- What it does: closes the open side of a folded steel wheel leg, toward the tyre, and carries one of the two axle bearings.
- Datum: the axle's centre.
- The leg is 362 mm wide inside, with its middle 35 mm to one side of the axle. It runs from 70 mm below the axle to a head plate 487 mm above.
- Bearing: four M14 on a 102 mm square. The axle, with a 50 mm spacer on it, comes up from below.
- A 96 mm chain pinion sits 301 mm above the axle inside. Fitters must reach its end screw and join the chain from this side. A thin bolted cover closes that access.
- The tyre turns 28 mm away.
- The leg bends with 1.2 kN m, and this wall and its opposite, 104 mm apart, take most of it.
- 80 a year; welded in, then coated.

Access and strength compete here, since the chain needs a large opening in a wall that carries bending. The wall force is 1.2 kN m / 0.104 m = 11.5 kN. A 240 mm wide window leaves 122 mm of the 362 mm width. In 4 mm sheet that is 488 mm², or 24 MPa, so there is no need to go thicker.

The plate is flat S355, cut by laser, 557 mm high. The window is 250 mm high and centred 240 mm above the axle, which brings the pinion and the upper part of the chain into reach. Its corners have a 60 mm radius. That leaves metal in each corner for an M4 thread, 25 mm from the edge, and so the cover needs no loose nuts near the tyre.

At the foot, a 56 mm slot lets the axle and its 50 mm spacer rise into place between four 15.5 mm bearing holes.

The part in CadQuery (millimetres):

```python
"""Leg wall. Closes the column on the tyre's side; its origin is the axle."""

import cadquery as cq

TYRE_R = 350
AXLE_Z = TYRE_R
SIDES = (1, -1)
CLEAR = {3: 3.4, 4: 4.5, 5: 5.5, 6: 6.6, 8: 9, 10: 11, 12: 13.5, 14: 15.5}  # clearance holes, ISO 273
HEAD_TOP = 845
LEG_HALF = 185
FOOT_Z = 280
LEG_SHIFT = 35  # a leg's middle lies this much nearer the robot's middle than its axle
LEG_T = 4
HEAD_T = 8
HEAD_UNDER = HEAD_TOP - HEAD_T
AXLE_SLOT = 56
WALL_WINDOW = (240, 250)
WALL_WINDOW_Z = 590
UCF_BOLTS = 102


def grid_of(length, width):
    return [(x * length / 2, y * width / 2) for x in SIDES for y in SIDES]


def axle_cutouts():
    """In a column wall, about the axle: the slot through which the axle is raised, and the bearing's bolt holes."""
    return (
        cq.Workplane("XY", origin=(0, 0, -LEG_T / 2))
        .circle(AXLE_SLOT / 2)
        .extrude(LEG_T)
        .moveTo(0, (FOOT_Z - AXLE_Z) / 2)
        .rect(AXLE_SLOT, AXLE_Z - FOOT_Z)
        .extrude(LEG_T)
        .pushPoints(grid_of(UCF_BOLTS, UCF_BOLTS))
        .circle(CLEAR[14] / 2)
        .extrude(LEG_T)
    )


LEG_INSIDE = LEG_HALF - LEG_T

window = (
    cq.Workplane("XY", origin=(LEG_SHIFT, WALL_WINDOW_Z - AXLE_Z, -LEG_T / 2))
    .rect(*WALL_WINDOW)
    .extrude(LEG_T)
    .edges("|Z")
    .fillet(60)
)
window_holes = (
    cq.Workplane("XY", origin=(LEG_SHIFT, WALL_WINDOW_Z - AXLE_Z, -LEG_T / 2))
    .pushPoints(grid_of(*WALL_WINDOW))
    .circle(4 / 2)  # M4
    .extrude(LEG_T)
)

wall = (
    cq.Workplane("XY", origin=(LEG_SHIFT, FOOT_Z - AXLE_Z, -LEG_T / 2))
    .rect(2 * LEG_INSIDE, HEAD_UNDER - FOOT_Z, centered=(True, False))
    .extrude(LEG_T)
    .cut(axle_cutouts())
    .cut(window)
    .cut(window_holes)
)

result = wall
```
